A drone's cargo pod is made of two thin formed halves that meet edge to edge. This part backs a stretch of that joint from inside and ties it to the equipment floor. Heights are from the ground, x and y from the pod's centre.

- Joint at z 460; pod wall 1.1 thick, outer face at about x 203 there.
- Stretch to cover: y 0 to 70. Other pieces back the joint beyond both ends.
- Floor: top face at z 385.5, edge at about x 145, with an M3 nut at x 128, y 47.
- The upper half, with lid and parachute canister, puts about 25 N on each such tie in a hard landing.
- The space above the floor inboard of x 120 belongs to other equipment.
- Fitted from above, after the floor; 80 a year.

Butted edges of 1.1 mm sheet have almost no area to bond, so the part begins as a 2 mm flange that follows the pod's inner face. It is 24 mm high, 12 mm on each half, and stands 0.15 mm off the wall for adhesive.

A 3 mm web runs down from the flange along the pod's curve to a foot with one screw hole. Its inner edge is cut back to leave the floor space free. With 25 N at the wall, the part tips about the floor's edge: 25 × 58 / 17 gives about 85 N on the M3 screw, which is little.

The flange curves both ways, so bent sheet would not fit it. Sintered PA12 does, without a tool. It is built with the web lying along the layers, so bending does not pull them apart. The flange stops 0.15 mm short of y 0, so neighbours never fight over the joint.

The part in FreeCAD (millimetres):

```python
"""Left pod frame. Bridges the joint of bowl and shell, and ties them to the floor."""

import math
import FreeCAD as App
import Part
from FreeCAD import Vector

UP = Vector(0, 0, 1)
SIDES = (-1, 1)
BOND = 0.15  # glue line
CLEAR = {2.2: 2.5, 2.9: 3.4, 3: 3.4, 4: 4.5}  # clearance holes
QUARTER = (0.0, 15.0, 27.0, 36.0, 41.5, 45.0, 48.5, 54.0, 63.0, 75.0, 90.0)
POD = ((343, 76, 76, 2), (343, 90, 90, 2), (354, 106, 110, 2.15), (371, 130, 146, 2.7), (390, 161, 184, 3.4), (412, 188, 213, 3.9),
       (437, 203, 226, 4.4), (470, 204, 226, 4.5), (515, 199, 221, 4.5), (565, 190, 211, 4.5), (612, 177, 196, 4.5),
       (648, 163, 181, 4.5), (674, 149, 165, 4.5), (692, 131, 145, 4.2), (701, 108, 119, 3.7), (703.5, 84, 90, 2.8), (703.5, 64, 64, 2))
POD_SEAM = 659
POD_WALL = 1.1
POD_SPLIT = 460
FLOOR_Z = 384
FLOOR_T = 1.5
DECK = FLOOR_Z + FLOOR_T
FRAME_H, FRAME_Y, FRAME_T = 24, 69.5, 2  # the frames back the joint up to this y, two splices the rest of the way round
FRAME_SCREWS = [(128, s * 47) for s in SIDES]


def block(x, y, z):
    """A box between three pairs of limits."""
    return Part.makeBox(x[1] - x[0], y[1] - y[0], z[1] - z[0], Vector(x[0], y[0], z[0]))


def faired(rows, steps=2):
    """Rows along the cubic B-spline that the control rows span."""
    rows = [(z, a, b, 1 / n) for z, a, b, n in rows]
    beyond = lambda end, inner: tuple(2 * u - v for u, v in zip(end, inner))
    rows = [beyond(rows[0], rows[1]), *rows, beyond(rows[-1], rows[-2])]
    out = []
    for k in range(steps * (len(rows) - 3) + 1):
        span = min(k // steps, len(rows) - 4)
        t = k / steps - span
        weights = ((1 - t) ** 3, 3 * t ** 3 - 6 * t * t + 4, -3 * t ** 3 + 3 * t * t + 3 * t + 1, t ** 3)
        z, a, b, m = (sum(w * v for w, v in zip(weights, column)) / 6 for column in zip(*rows[span:span + 4]))
        out.append((z, a, b, 1 / m))
    return out


def spot(row, angle):
    z, a, b, n = row
    c, s = math.cos(math.radians(angle)), math.sin(math.radians(angle))
    r = (abs(c) ** n + abs(s) ** n) ** (-1 / n)
    return Vector(a * r * c, b * r * s, z)


def spline(points, start, end, knots):
    """The cubic spline through the points at the given knots, with the given end derivatives."""
    u = (knots[0], *knots, knots[-1])
    second = points[0] + start * ((knots[1] - knots[0]) / 3)
    poles = [points[-1], points[-1] - end * ((knots[-1] - knots[-2]) / 3)]
    # each inner pole is q - c * the next pole
    q, c, sweep = second, 0.0, []
    for i in range(1, len(points) - 1):
        before = (u[i + 2] - u[i + 1]) ** 2 / ((u[i + 2] - u[i - 1]) * (u[i + 2] - u[i]))
        after = (u[i + 1] - u[i]) ** 2 / ((u[i + 3] - u[i]) * (u[i + 2] - u[i]))
        pivot = 1 - before - after - before * c
        q, c = (points[i] - q * before) * (1 / pivot), after / pivot
        sweep.append((q, c))
    for q, c in reversed(sweep):
        poles.append(q - poles[-1] * c)
    poles += [second, points[0]]
    poles.reverse()
    curve = Part.BSplineCurve()
    curve.buildFromPolesMultsKnots(poles, [4] + [1] * (len(knots) - 2) + [4], list(knots), False, 3)
    return curve


def loop(points):
    """A closed, doubly symmetric curve through the points of one quarter."""
    step = math.radians(1)
    quarter = spline(points, Vector(0, points[-1].y * step, 0), Vector(-points[0].x * step, 0, 0), QUARTER).toShape()
    half = [quarter, quarter.mirror(Vector(0, 0, 0), Vector(1, 0, 0))]
    return Part.Wire([*half, *(edge.rotated(Vector(0, 0, 0), UP, 180) for edge in half)])


def skin(rows, inset, low, high):
    """The solid inside a skin, set in by inset, and cut off at the heights given."""
    rows, sections = faired(rows), []
    first = max([k - 2 for k, row in enumerate(rows) if row[0] < low and k > 2], default=0)
    last = min([k + 2 for k, row in enumerate(rows[:-2]) if row[0] > high], default=len(rows) - 1)
    for k in range(first, last + 1):
        row, below, above = rows[k], rows[max(k - 1, 0)], rows[min(k + 1, len(rows) - 1)]
        normal = lambda a: (spot(row, a + 0.1) - spot(row, a - 0.1)).cross(spot(above, a) - spot(below, a)).normalize()
        points = [spot(row, a) - normal(a) * inset for a in QUARTER]
        if k in (first, last):
            points = [Vector(p.x, p.y, points[0].z) for p in points]
        sections.append(loop(points))
    body = Part.makeLoft(sections, True, False, False, 8)
    return body.common(block((-300, 300), (-300, 300), (low, high)))


def shell(rows, inset, wall, low, high):
    """A skin of even wall, open at the heights given."""
    return skin(rows, inset, low, high).cut(skin(rows, inset + wall, low, high))


LAP_INSET, LAP_WALL = POD_WALL + BOND, 1.3

foot, y = FRAME_SCREWS[-1]
outline = [(foot - 6, DECK), (215, DECK), (215, POD_SPLIT + 10), (197, POD_SPLIT + 10), (180, 428), (150, 404), (foot - 6, DECK + 8), (foot - 6, DECK)]
web = Part.Face(Part.makePolygon([Vector(px, y + 6 - 1.5, pz) for px, pz in outline])).extrude(Vector(0, 3, 0))
web = web.fuse(block((foot - 6, foot + 10), (y - 5, y + 7.5), (DECK, DECK + 3))).removeSplitter()
web = web.cut(Part.makeCylinder(CLEAR[3] / 2, 3, Vector(foot, y, DECK), UP))
web = web.common(skin(POD, LAP_INSET + LAP_WALL / 2, FLOOR_Z, POD_SPLIT + 20))

frame = shell(POD, LAP_INSET, FRAME_T, POD_SPLIT - FRAME_H / 2, POD_SPLIT + FRAME_H / 2)
frame = frame.common(block((0, 250), (BOND, FRAME_Y), (FLOOR_Z, POD_SEAM)))
frame = frame.fuse(web).removeSplitter()

result = frame
Part.show(result)
```
